Design the catch that keeps a 0.9 kg plug-in module in its shelf. It snaps in by itself on insertion and is released by a cam on the front handle.

All sizes in mm from the middle of a flat seat inside the module's side wall; "forward" is towards the handle.
- The seat is 16 long, with two 2.6 through holes at ±2.5.
- The wall's outer face lies 6.7 outside the seat's plane. It has an opening 18 high, from 21 to 33.5 forward.
- The shelf's wall runs 0.5 outside that. Its window is 18 high, with its front edge 33 forward.
- The cam is 6 wide. It presses from outside, up to 42 forward, and pushes the part 3.9 inwards at 40.5 forward.
- At that stroke the catch must be clear of the window; afterwards it must return by itself.
- 100,000 a year.

Catch, arm and return spring can all be one strip, so I stamp it from 0.6 hard 301 stainless in a progressive die. The blade is 10 wide, riveted at the seat and free for about 35 up to the cam.

The ears stiffen it from 8.5 to 21 behind the cam, so at 3.9 of stroke the force is 3 x 193,000 x 0.18 x 3.9 / (35³ - 21³ + 8.5³), about 12 N. At the front rivet head's edge, 36 from the cam, that gives 12 x 36 / 0.6 = 720 MPa, which full-hard 301 stands. The hole lies clamped under the head; a life test must confirm it.

Two ears are folded outwards, 16.6 apart over their faces, to pass the 18 high opening. They reach 8.5 from the seat's plane, so they stand about 1.7 proud of the wall. Their ramps rise over 11 mm, which lets the shelf push them in. The front edge is square, 32 forward, and has 1 of play in the window, since the tips swing forward as the blade bends. The blade bends rather than hinges, so the ears draw in by only about 2.3, still enough to clear. Bend radii are 2.4, four thicknesses.

CAD program (CadQuery, mm):

```python
"""Latch. The face x = 0 lies on the chassis seat; two ears point to -x, through the wall.
The seat's middle is at y = 172.5, z = 0, and forward is +y."""

import cadquery as cq

SEAT_Y = 172.5
LATCH_T = 0.6
LATCH_R = 2.4
LATCH_W = 10
LATCH_CORNER = 2
LATCH_Y0 = 166
LATCH_END = 215
EAR_Y0, EAR_CREST, EAR_Y1, EAR_LOW, EAR_H, EAR_SPAN = 192, 203, 204.5, 3.4, 8.5, 16.6
RIVET_YS = (SEAT_Y - 2.5, SEAT_Y + 2.5)
RIVET_HOLE = 2.6


def rounded_block(x, span, radius):
    """A block from the ear tips to x, with its two edges at x rounded."""
    return (
        cq.Workplane("XY", origin=(-EAR_H, EAR_Y0, 0))
        .box(x + EAR_H, EAR_Y1 - EAR_Y0, span, centered=(False, False, True))
        .edges(">X and |Y")
        .fillet(radius)
    )


ears = rounded_block(LATCH_T, EAR_SPAN, LATCH_R + LATCH_T).cut(
    rounded_block(0, EAR_SPAN - 2 * LATCH_T, LATCH_R)
)
ear_slope = (
    cq.Workplane("XY")
    .polyline([(-EAR_LOW, EAR_Y0), (-EAR_H, EAR_CREST), (-EAR_H, EAR_Y0)])
    .close()
    .extrude(EAR_SPAN / 2, both=True)
)
ears = ears.cut(ear_slope)

blade = (
    cq.Workplane("YZ")
    .center((LATCH_Y0 + LATCH_END) / 2, 0)
    .rect(LATCH_END - LATCH_Y0, LATCH_W)
    .extrude(LATCH_T)
    .edges("|X")
    .fillet(LATCH_CORNER)
)
rivet_holes = (
    cq.Workplane("YZ")
    .pushPoints([(y, 0) for y in RIVET_YS])
    .circle(RIVET_HOLE / 2)
    .extrude(LATCH_T)
)

result = ears.union(blade.cut(rivet_holes))
```
